A drone's outrunner motor needs a shaft that joins its turning bell to two 12 mm bore bearings and centres the propeller on top. Measured up from the lower bearing's underside, the bearings fill 0 to 6 and 21 to 27 mm, the bell's 11.97 mm bore runs from 27 to 40.5 mm with a 0.5 mm chamfer at its top, and the propeller hub sits on the bell's top face with a 15.05 mm bore; an electronics case lies 7 mm below the lower bearing, and a 0.5 mm shim goes under that bearing. Thrust of 147 N pulls the bell upward at up to 4000 rpm in spray, while the torque goes from bell to propeller by other screws; 900 a year.

The shaft carries thrust and keeps things concentric, but no drive torque. It is turned from 420, which resists water and can be hardened, then hardened to 48 HRC and ground to k5. The bearings can then be changed without scoring their seats. The same 12 mm diameter runs through the bell, where the smaller bore makes the press fit.

A head on top, 15 mm across and 3 mm high, does two jobs: the bell pulls up against it, and it centres the propeller hub. A 0.5 mm fillet eases the corner beneath it.

At the lower end a circlip groove, 11.5 mm in diameter and 1.1 mm wide, starts 0.5 mm below the bearing to leave room for the shim. Its shoulder has about 9 mm², so 147 N presses with 16 MPa. The shaft ends 3.5 mm below the bearing, clear of the case.

CAD program (CadQuery, mm):

```python
"""Motor shaft."""

import cadquery as cq

BEARING = (12, 24, 6)
CAP_Z = (34, 40.5)
SHAFT_END, SHAFT_HEAD, SHIM, CIRCLIP_GROOVE = -3.5, (15, 3), 0.5, (11.5, 1.1)  # DIN 471 12 x 1

SHAFT_TOP = CAP_Z[1] + SHAFT_HEAD[1]

d, (groove, width) = BEARING[0], CIRCLIP_GROOVE
result = (
    cq.Workplane("XZ")
    .moveTo(0, SHAFT_END)
    .lineTo(d / 2 - 0.5, SHAFT_END)
    .lineTo(d / 2, SHAFT_END + 0.5)
    .lineTo(d / 2, -SHIM - width)
    .lineTo(groove / 2, -SHIM - width)
    .lineTo(groove / 2, -SHIM)
    .lineTo(d / 2, -SHIM)
    .lineTo(d / 2, CAP_Z[1] - 0.5)
    .tangentArcPoint((d / 2 + 0.5, CAP_Z[1]), relative=False)
    .lineTo(SHAFT_HEAD[0] / 2, CAP_Z[1])
    .lineTo(SHAFT_HEAD[0] / 2, SHAFT_TOP - 0.5)
    .lineTo(SHAFT_HEAD[0] / 2 - 0.5, SHAFT_TOP)
    .lineTo(0, SHAFT_TOP)
    .close()
    .revolve(360, (0, 0, 0), (0, 1, 0))
)
```
